The long hand of a dial gauge sits on this toothed arbor. Heights run forward from the front face of the rear plate, which is 1 mm thick; the front plate fills 3 to 5 mm. Both have 0.85 mm pivot holes. Two brass wheels of module 0.16 and 20° pressure angle mesh with the arbor, both lying from 1.8 to 2.2 mm: one of 114 teeth at 10.00 mm centres, which drives it, and one of 110 teeth at 9.68 mm. The hand's hub, with a bore of 0.80 to 0.81 mm, is pressed on in front and ends at 8.1 mm. A hairspring keeps 0.014 to 0.03 N mm on the arbor at all times. It turns about ten times per stroke, in light oil. We need 8,000 a year, and our finest gear hob is module 0.3.

Centre distance fixes the tooth count: 2 x 10/0.16 - 114 = 11 leaves, 2.08 mm over the tips. Our hobs cannot cut them, and 8,000 a year carries a mould, so the pinion is moulded from 420 stainless powder and hardened to 50 HRC. Sintering alone would not hold the pivots true, so they are ground to 0.82 mm, running true to the leaves.

That size gives 0.03 mm of play in the plates and a nominal press fit of 0.01 to 0.02 mm in the hub. The leaves are 2.4 mm long against wheels 0.4 mm thick, so end play never uncovers a tooth.

A 1.3 mm shoulder, just under the 1.36 mm root, stands out past the leaves at both ends. The plates therefore touch a smooth ring and not the leaf ends, with 0.2 mm of end play in all. The front pivot runs on to 8.1 mm, the full depth of the hub.

The model, in CadQuery:

```python
"""Centre pinion. Z runs forward, and z = 0 lies 4 mm behind the front face of the rear plate."""

from math import atan, ceil, cos, degrees, hypot, pi, radians, sin, sqrt, tan
import cadquery as cq

PLAY = 0.1
PLATE_Z = 7
HAND_T = 0.2
LONG_Z = 11.3
LONG_HUB = (3.8, 0.6)
PRESSURE, BACKLASH = 20, 0.025
MODULE = 0.16
PINION_TEETH = 11
COLLAR_T = 0.3
PIVOT_D = 0.82
PIVOT_L = 1.3
SHOULDER_D = 1.3
PILLAR_H = 3


def polar(r, angle):
    return r * cos(radians(angle)), r * sin(radians(angle))


ARBOR_FRONT = PLATE_Z - PLAY
ARBOR_BACK = PLATE_Z - PILLAR_H + PLAY
COLLET_Z = ARBOR_BACK + COLLAR_T


def rod(d, z0, z1):
    """A round step along Z."""
    return cq.Workplane("XY", origin=(0, 0, z0)).circle(d / 2).extrude(z1 - z0)


def gear(module, count, z0, z1):
    """Involute teeth, radial below the base circle; one of them points along +X."""
    pressure, tip = radians(PRESSURE), module * (count + 2) / 2
    base, root = module * count / 2 * cos(pressure), module * (count / 2 - 1.25)
    half = (pi / 2 - BACKLASH / module) / count + tan(pressure) - pressure
    last = sqrt((tip / base) ** 2 - 1)
    steps = 2 * ceil(4 * last)
    rolls = [last * k / steps for k in range(steps + 1)]
    flank = [(base * hypot(1, roll), degrees(half - roll + atan(roll))) for roll in rolls]
    foot = flank[0][1]

    outline = cq.Workplane("XY", origin=(0, 0, z0)).moveTo(*polar(root, -foot))
    for tooth in range(count):
        turn = 360 * tooth / count
        rising = [polar(r, turn - angle) for r, angle in flank]
        falling = [polar(r, turn + angle) for r, angle in reversed(flank)]
        outline = outline.lineTo(*rising[0])
        for k in range(0, steps, 2):
            outline = outline.threePointArc(rising[k + 1], rising[k + 2])
        outline = outline.threePointArc(polar(tip, turn), falling[0])
        for k in range(0, steps, 2):
            outline = outline.threePointArc(falling[k + 1], falling[k + 2])
        outline = outline.lineTo(*polar(root, turn + foot))
        outline = outline.threePointArc(
            polar(root, turn + 180 / count), polar(root, turn + 360 / count - foot)
        )
    return outline.close().extrude(z1 - z0)


def pivots(shoulder, end):
    """An arbor's rear pivot behind its shoulder, and its front pivot up to end."""
    return rod(PIVOT_D, shoulder - PIVOT_L, end).edges("%CIRCLE").chamfer(0.15)


result = (
    gear(MODULE, PINION_TEETH, COLLET_Z, ARBOR_FRONT - PLAY)
    .union(rod(SHOULDER_D, ARBOR_BACK, ARBOR_FRONT))
    .union(pivots(ARBOR_BACK, LONG_Z + HAND_T + LONG_HUB[1]))
)
```
